- Lower half of a limit switch box with flameproof joints (IEC 60079-1: path at least 12.5 mm, gap at most 0.15).
- Datum: shaft axis, and the cover joint at z 0.
- Cover: 97 mm bore, 16.5 deep, O-ring; four M5 screws at radius 53.
- Bracket at z -39: four M6 on 50 mm.
- Shaft: 12 mm, in two flanged bushes 14 mm outside, 11 mm long in the seat, with an O-ring between.
- Two stacked microswitches on M3 screws at (7.1, 22.6) and (-15.1, 32.9), z -10.
- Two terminal strips, M2.5 at (±17.3, -10) and (±31.2, -18), z 15.
- Two M4 lead clips; inner and outer M4 earth screws.
- Cables: two G3/4 glands, axes at z -23, one along y at x 0, one along x at y -56; 37 mm seats.
- Wet rooms. Yearly: 2,000.

A flameproof box needs thick metal and turned joints, so it is A356, gravity die cast, then machined.

A spigot rises 16 mm into the cover, turned 0.08 mm under its bore. The O-ring groove sits at its foot. From there to the top chamfer, 12.5 mm of plain metal forms the flame path, and the rim outside closes metal to metal.

The shaft hub is 24 mm long, from z -13 to -37, and holds both bushes with the O-ring between.

Inside, cast posts rise from the 5 mm floor to each height that the switches, strips, clips and earth screw need. All their threads are blind, so no screw pierces the wall.

The outer earth screw's hole points at the front gland's thread, and IEC 60079-1 wants at least 3 mm of metal behind a blind screw hole. So the earth rib stands out 7.5 mm, which leaves 3.2 mm under the drill's point. A rib of 5.5 mm would leave only 1.2 mm there.

The two cable entries are round-bottomed troughs that share one well under the joint face. The mould can't draw that undercut, so a sand core forms it. The front thread is tapped right through into the well, which leaves no fin to cut the cable. Four legs reach down to the bracket.

The part in CadQuery (millimetres):

```python
"""Switch base."""

import cadquery as cq
from math import cos, radians, sin, tan


class Holes:
    """Like holes; with a pitch they are tapped, and drilled run_out pitches deeper."""

    def __init__(self, spots, way, d, depth, pitch=0, run_out=2.5):
        self.spots, self.way, self.d, self.depth, self.pitch, self.run_out = spots, way, d, depth, pitch, run_out


UP = (0, 0, 1)
DOWN = (0, 0, -1)
RIGHT = (1, 0, 0)
FAR = (0, 1, 0)


def polar(r, angle, *z):
    return (r * cos(radians(angle)), r * sin(radians(angle)), *z)


def circle_of(d, z, first=45):
    return [polar(d / 2, first + 90 * k, z) for k in range(4)]


F05 = 50
CAST_DRAFT = 1.5
SEAL_CORD = 1.5
BUSH_D = 14
BOX_R, BOX_RIM, BOX_WALL_R, BOX_DEPTH, BOX_WALL, BOX_LEGS = 60, 7, 56.5, 23, 5, 39
SPIGOT_D, SPIGOT_H, SPIGOT_PLAY, SPIGOT_GROOVE, ROOM_R = 97, 16, 0.08, 1, 45  # IEC 60079-1: a flame path of 12.5 above the O-ring, gap under 0.15
NOSE_W, NOSE_Y, NOSE_ROOT, SIDE_ENTRY_X, SIDE_ENTRY_Y = 37, -87, -31.5, -36.5, -56
LUG_ANGLE = -60
LUG_AT = 53
LUG_W = 16
BOX_HUB = (21, -37, -13)  # diameter, foot, top
ENTRY_SINK = 1.5  # the seats, under the cast faces
ENTRY_THREAD = (26.44, 16.5, 1.814)
FRONT_ENTRY = Holes([(0, NOSE_Y + ENTRY_SINK, -BOX_DEPTH)], FAR, ENTRY_THREAD[0], ENTRY_THREAD[1] + 1, ENTRY_THREAD[2])  # tapped through into the well, so that no fin cuts the cable
SIDE_ENTRY = Holes([(SIDE_ENTRY_X + ENTRY_SINK, SIDE_ENTRY_Y, -BOX_DEPTH)], RIGHT, *ENTRY_THREAD, 10)  # drilled on into the front entry's well
ENTRY_SEATS = [Holes([tuple(p - w * depth for p, w in zip(h.spots[0], h.way))], h.way, 37, depth) for h, depth in ((FRONT_ENTRY, 2), (SIDE_ENTRY, 15))]  # clear a gland's hexagon
EARTH_Y, EARTH_Z, EARTH_RIB = -77, -22, (7.5, 11)  # the rib keeps 3.2 of metal between the drill's point and the front thread (IEC 60079-1: 3); it runs up to the joint
EARTH_TAP = Holes([(NOSE_W / 2 + EARTH_RIB[0] + EARTH_Z * tan(radians(CAST_DRAFT)), EARTH_Y, EARTH_Z)], (-cos(radians(CAST_DRAFT)), 0, sin(radians(CAST_DRAFT))), 4, 6.3, 0.7)
LUG_HOLES = Holes(circle_of(2 * LUG_AT, 0, LUG_ANGLE), DOWN, 5.5, BOX_RIM)
LEG_TAPS = Holes(circle_of(F05, -BOX_LEGS), UP, 6, 10, 1)
SHAFT_SEAT = Holes([(0, 0, BOX_HUB[2])], DOWN, BUSH_D, BOX_HUB[2] - BOX_HUB[1])
SWITCH_HOLES = (11.1, -5.15)
SWITCH_AT, SWITCH_Z = (-4, 27.7), -10
SWITCH_TAPS = Holes([(SWITCH_AT[0] + s * SWITCH_HOLES[0], SWITCH_AT[1] + s * SWITCH_HOLES[1], SWITCH_Z) for s in (-1, 1)], DOWN, 3, 5.5, 0.5)
STRIP_AT, STRIP_TURN, STRIP_Z = 28, 30, 15  # each strip points at the shaft, so that no pole faces shaft or wall; on posts, level with the spigot
STRIP_PITCH = 8
STRIP_TAPS = Holes([polar(side * STRIP_AT + s * STRIP_PITCH, -side * STRIP_TURN, STRIP_Z) for side in (-1, 1) for s in (-1, 1)], DOWN, 2.5, 5, 0.45)
P_CLIP_AT = 27
P_CLIP_TAPS = Holes([polar(P_CLIP_AT, a, z) for a, z in ((163, -8.5), (45, STRIP_Z))], DOWN, 4, 8, 0.7)  # level with the lower switch's lugs, and with the poles
INNER_EARTH_TAP = Holes([(15, -29, -7.5)], DOWN, 4, 9.5, 0.7)  # beside the entries' well, for a ring terminal


def turn(points):
    """Revolves corners (radius, height) about z."""
    return cq.Workplane("XZ").polyline(points).close().revolve(360, (0, 0, 0), (0, 1, 0))


def post(spots, d, start, end):
    """Round posts from one height to another, narrowing by the draft."""
    return (
        cq.Workplane("XY", origin=(0, 0, start))
        .pushPoints([p[:2] for p in spots])
        .circle(d / 2)
        .extrude(end - start, taper=CAST_DRAFT)
    )


def drill(body, *sets):
    for holes in sets:
        for spot in holes.spots:
            at, way = cq.Vector(*spot), cq.Vector(*holes.way)
            body = body.cut(cq.Workplane(obj=cq.Solid.makeCylinder(holes.d / 2, holes.depth, at, way)))
            if holes.pitch:
                body = body.cut(cq.Workplane(obj=cq.Solid.makeCylinder((holes.d - holes.pitch) / 2, holes.depth + holes.run_out * holes.pitch, at, way)))
    return body


def seal_groove(r, start, cord):
    """For an O-ring in a bore of radius r: squeezed by a fifth."""
    width, depth = 4 / 3 * cord, 0.8 * cord
    return turn([(r - depth, start), (r + 1, start), (r + 1, start + width), (r - depth, start + width)])


def nose_plans(inset=0, end_inset=0):
    """The two cable entries in plan: middle, size along x and y, and the axis of each."""
    width, front, left = NOSE_W - 2 * inset, NOSE_Y + end_inset, SIDE_ENTRY_X + end_inset
    return [((0, (front + NOSE_ROOT - inset) / 2), width, NOSE_ROOT - inset - front, "|Y"), ((left / 2, SIDE_ENTRY_Y), -left, width, "|X")]


def trough(plan, inset, top):
    """An entry as a trough with a round floor."""
    middle, across, along, axis = plan
    r = NOSE_W / 2 - inset - 0.7
    return (
        cq.Workplane("XY", origin=(*middle, top))
        .rect(across, along)
        .extrude(-BOX_DEPTH - r - top, taper=CAST_DRAFT)
        .faces("<Z")
        .edges(axis)
        .fillet(r - 0.5)
    )


def entry_well():
    """Behind the front thread, and under the joint face: both entries lead through it into the room."""
    inset = BOX_WALL - 0.5
    return trough(nose_plans(inset, ENTRY_THREAD[1] + ENTRY_SINK)[0], inset, -BOX_WALL)


def base_room():
    floor = BOX_WALL - BOX_DEPTH
    room = turn([(0, SPIGOT_H), (ROOM_R, SPIGOT_H), (ROOM_R - 0.9, floor), (0, floor)]).faces("<Z").edges().fillet(2)
    room = room.cut(post([(0, 0)], BOX_HUB[0], floor - 1, BOX_HUB[2]))
    for holes, d in ((SWITCH_TAPS, 7.5), (STRIP_TAPS, 8.5), (INNER_EARTH_TAP, 10), (P_CLIP_TAPS, 10)):
        for spot in holes.spots:
            room = room.cut(post([spot], d, floor - 1, spot[2]))
    return room


def earth_rib():
    return (
        cq.Workplane("XY", origin=(NOSE_W / 2, EARTH_Y, 0))
        .rect(2 * EARTH_RIB[0], EARTH_RIB[1])
        .extrude(EARTH_Z - 5, taper=CAST_DRAFT)
        .faces("<Z")
        .edges("|X")
        .fillet(4.5)
    )


def spigot_profile():
    r = (SPIGOT_D - SPIGOT_PLAY) / 2
    return [(r - 0.5, SPIGOT_H), (r, SPIGOT_H - 0.5), (r, 0)]


def base_casting():
    base = (
        turn([(0, SPIGOT_H), *spigot_profile(), (BOX_R, 0), (BOX_R - 0.3, -BOX_RIM), (BOX_WALL_R, -BOX_RIM), (BOX_WALL_R - 0.5, -BOX_DEPTH), (0, -BOX_DEPTH)])
        .faces("<Z")
        .edges()
        .fillet(5)
    )
    for plan in nose_plans():
        base = base.union(trough(plan, 0, 0))
    lug = cq.Sketch().rect(LUG_W, LUG_W).vertices().fillet(2)
    lugs = (
        cq.Workplane("XY")
        .polarArray(LUG_AT, LUG_ANGLE, 360, 4)
        .placeSketch(lug)
        .extrude(-BOX_DEPTH - 0.5, taper=CAST_DRAFT)
    )
    return (
        base.union(earth_rib())
        .union(lugs)
        .union(post(LEG_TAPS.spots, 12, -BOX_DEPTH, -BOX_LEGS))
        .union(post([(0, 0)], BOX_HUB[0], -BOX_DEPTH, BOX_HUB[1]))
        .cut(base_room())
        .cut(entry_well())
        .cut(post(LUG_HOLES.spots, 10, -BOX_DEPTH - 1, -BOX_RIM))
    )


base = base_casting().cut(seal_groove(SPIGOT_D / 2, SPIGOT_GROOVE, SEAL_CORD))
result = drill(base, *ENTRY_SEATS, FRONT_ENTRY, SIDE_ENTRY, EARTH_TAP, LUG_HOLES, LEG_TAPS, SHAFT_SEAT, SWITCH_TAPS, STRIP_TAPS, INNER_EARTH_TAP, P_CLIP_TAPS)
```
